Inside a robot's round base, a flat loop of nine cables and tubes rolls round the turning hub, and its upper run needs support where the loop's moving bend never comes. From the swing axis and the mounting face, the run covers radii 92 to 131 mm with its underside at height 164, and the bend sweeps from −90° round through 0° to 122° and must stay free. The support rests on three cast lugs, 16 mm wide with their tops at height 158 and M4 threads at radius 111.5, at 145°, 200° and 250°; the hub turns at radius 89, a wall liner stands at 135, the strands slide dry for two shifts a day, and 800 are built a year.

Cables slide on this part dry, so it is acetal, laser cut as a ring sector from 5 mm sheet. On lugs at 158 its top comes to 163, which is 1 mm under the run.

It spans radii 92 to 134.5. That covers every strand, clears the turning hub by 3 mm and the liner by 0.5. It runs from 125° to 268°, just short of the swept zone at both ends. A strand that sags there would catch on a square edge, so both ends have a 3 mm chamfer as a ramp.

Screw heads must not touch the cables either. The three holes are countersunk to Ø9.4, which puts an M4 head about 0.2 below the surface. The longest span between screws is 55° at radius 111.5, or 107 mm, and carries only the weight of the cables.

The model, in CadQuery:

```python
"""Loop ledge. z is the swing axis, and z = 0 the underside, which lies on the lugs 158 above the mounting face."""

import math
import cadquery as cq

CLEAR = {3: 3.4, 4: 4.5, 5: 5.5, 6: 6.6, 8: 9, 10: 11}
LOOP_R = 111.5
LEDGE_R, LEDGE_ANGLES, LEDGE_T, LEDGE_SCREW_ANGLES, LEDGE_RAMP = (92, 134.5), (125, 268), 5, (145, 200, 250), 3


def sector(radii, angles):
    """Part of a ring about z."""
    start, end = angles
    inner, outer = (polar(2 * r, (start, (start + end) / 2, end)) for r in radii)
    return (
        cq.Workplane("XY")
        .moveTo(*inner[0])
        .threePointArc(inner[1], inner[2])
        .lineTo(*outer[2])
        .threePointArc(outer[1], outer[0])
        .close()
    )


def polar(d, angles):
    return [(d / 2 * math.cos(math.radians(a)), d / 2 * math.sin(math.radians(a))) for a in angles]


LEDGE_SCREWS = polar(2 * LOOP_R, LEDGE_SCREW_ANGLES)
SINK_D = 9.4  # the head of an ISO 10642 M4 lies 0.2 below the surface

ledge = sector(LEDGE_R, LEDGE_ANGLES).extrude(LEDGE_T)
ledge = ledge.faces(">Z").edges("%LINE").chamfer(LEDGE_RAMP)
ledge = (
    ledge.faces(">Z")
    .workplane(origin=(0, 0, LEDGE_T))
    .pushPoints(LEDGE_SCREWS)
    .cskHole(CLEAR[4], SINK_D, 90)
)

result = ledge
```
